The probe of a gas flowmeter enters its pipe through a short branch, and this part is that branch. It stands on a 304 stainless pipe, 168 mm outside with a 3 mm wall, round a 23 mm hole, and it carries a ball valve.

Heights are from the pipe's axis. The valve's female G3/4 port has its mouth at 112 mm and its floor at 126 mm. On the floor lies a soft copper ring, 24 mm outside, 21 mm bore and 2 mm thick, which 60 N m of tightening must seal.

The probe's guard, 19.5 mm across with a square upper rim, is drawn up from the pipe into the valve's 20.5 mm bore and must not catch.

Gas: dry, up to 150 °C and 25 bar, tested at 37.5 bar. The room is wet. We need 3,000 a year.

A joint that must never leak or work loose on a 3 mm pipe wall is best welded. The foot is therefore a saddle of 84 mm radius, and the metal is 316L, which keeps its corrosion resistance beside a weld. The base is turned from heavy tube, then the saddle is milled.

The bore is 20.5 mm, 0.5 mm clear of the guard all round. Below 89 mm it opens in a cone to 23 mm at the saddle's crown, matching the pipe's hole, so the guard's square rim meets a slope and no ledge.

The nose ends at 124 mm and meets the copper ring between 21 and 23 mm, on 69 mm². The tightening gives 60 / (0.3 x 0.0264) = 7.6 kN, or 110 MPa, enough to make soft copper flow. The 27 mm body ends 5 mm below the valve, so the ring takes all of that load. The thread stops 27 mm above the saddle's crown, away from the weld's heat.

The model, in OpenSCAD:

```openscad
// Weld base.

$fn = 96;

eps = 0.01;
PORT_M = 26.44;
FOOT_T = 4;
PIPE_D = 168;
PIPE_L = 245;
PIPE_HOLE = 23;
PIPE_Z = FOOT_T + PIPE_D / 2;
BALL_Z = 236;
BORE = 20.5;
PORT_DEPTH = 14;
NOSE_D = 24;
NOSE_LAND_D = 23;
JOINT_SEAL_T = 2;
CAP_END = -36;
CAP_FLOOR = CAP_END + PORT_DEPTH;
BASE_D = 27;
BASE_FOOT = 82;
BASE_TOP = BALL_Z + CAP_FLOOR - JOINT_SEAL_T - PIPE_Z;
NIPPLE_L = 16;
BASE_OUT = [
    [BASE_D, BASE_FOOT],
    [BASE_D, BASE_TOP - NIPPLE_L - 1],
    [PORT_M, BASE_TOP - NIPPLE_L],
    [PORT_M, BASE_TOP - 2],
    [NOSE_D, BASE_TOP - 1],
    [NOSE_LAND_D, BASE_TOP]
];
// the cone leads the rising guard in
BASE_IN = [
    [PIPE_HOLE + 1, BASE_FOOT],
    [BORE, BASE_FOOT + 7],
    [BORE, BASE_TOP + eps]
];

// Revolves [diameter, z] steps about z.
module turned(steps) {
    rotate_extrude()
        polygon(concat(
            [[0, steps[0][1]]],
            [for (s = steps) [s[0] / 2, s[1]]],
            [[0, steps[len(steps) - 1][1]]]
        ));
}

difference() {
    turned(BASE_OUT);
    turned(BASE_IN);
    // saddle
    rotate([0, 90, 0])
        cylinder(d = PIPE_D, h = PIPE_L, center = true, $fn = 360);
}
```
